A padded hip belt carries a back-worn device. Four screws join the two, and they must not pull through the foam or press on the wearer's spine. Design the piece inside the belt that spreads their load.

Datum: the belt's midline at the back, and the upper pair of screws. These are M4, with 9 mm washers, 14 mm either side of the midline. The second pair is 20 mm lower. Two more M4 screws, 60 mm below the datum and also 14 mm either side, hold a separate case. Their 7.6 mm heads must pass through, so that the case can come off with the belt in place.

The belt's two foam halves begin 43 mm from the midline and are to be sewn to this piece. The back is flat for 70 mm each way and then curves round the hips. The pad over it reaches from 26 mm above the datum to 106 below. The load is about 100 N downward, with sweat and bending. One per belt, 30 a year.

The foam can't hold a screw, so a flat sheet takes the washers and passes the load into the stitching. I choose 2 mm polycarbonate: it gives a little with the body, doesn't crack at the holes as a brittle sheet would, and sweat does no harm.

It is 140 mm wide, exactly the flat part of the back, so it never has to follow the curve. Each belt half overlaps it by 27 mm, which is room for sewing. But a needle doesn't go through 2 mm polycarbonate, so the thread gets a row of 2 mm holes on each side, 60 mm from the midline and 8 mm apart: eleven a side, from 8 mm above the upper screws to 72 below. This seam is sewn by hand, because a machine's needle would strike the sheet between the holes. The sheet is 100 mm high, from 18 mm above the upper screws to 82 below, so the pad covers its edges all round.

Four 4.5 mm holes take the belt's screws, and two 9 mm holes let the case screws through. The corners have a 10 mm radius so that they don't dig into the foam. A flat outline with round holes is a plain job for a CNC router and needs no tool of its own. A laser won't do: polycarbonate this thick chars and can catch fire. The edges and holes are deburred, so that they don't cut foam or thread.

The part in CadQuery (millimetres):

```python
"""Hip stiffener.

The origin is the sheet's centre, on the midline and 32 mm below the upper belt screws; x runs across, y up, z through the sheet toward the wearer.
The constants that end in _Z are heights from a line 40 mm above those screws.
"""

import cadquery as cq

CLEAR = {2: 2.4, 2.5: 2.9, 3: 3.4, 4: 4.5, 5: 5.5}
WAIST_SCREW_Y = 14
CASE_SCREW_Z = (-100, -160)
BELT_SCREW_Z = (-40, -60)
STIFFENER_T = 2
HIP_PLATE = (140, 100)
HIP_PLATE_Z = -72
STITCH_Y, STITCH_D = 60, 2
STITCH_ROWS = range(-40, 41, 8)  # heights from the sheet's centre; a needle doesn't pierce the sheet
SIDES = (-1, 1)


def vest_holes(rows, y):
    return [(s * y, z) for s in SIDES for z in rows]


result = (
    cq.Workplane("XY")
    .box(*HIP_PLATE, STIFFENER_T, centered=(True, True, False))
    .edges("|Z")
    .fillet(10)
    .faces(">Z")
    .workplane(origin=(0, 0, STIFFENER_T))
    .pushPoints(vest_holes([z - HIP_PLATE_Z for z in BELT_SCREW_Z], WAIST_SCREW_Y))
    .hole(CLEAR[4])
    .pushPoints(vest_holes([CASE_SCREW_Z[0] - HIP_PLATE_Z], WAIST_SCREW_Y))
    .hole(9)
    .pushPoints(vest_holes(STITCH_ROWS, STITCH_Y))
    .hole(STITCH_D)
)
```
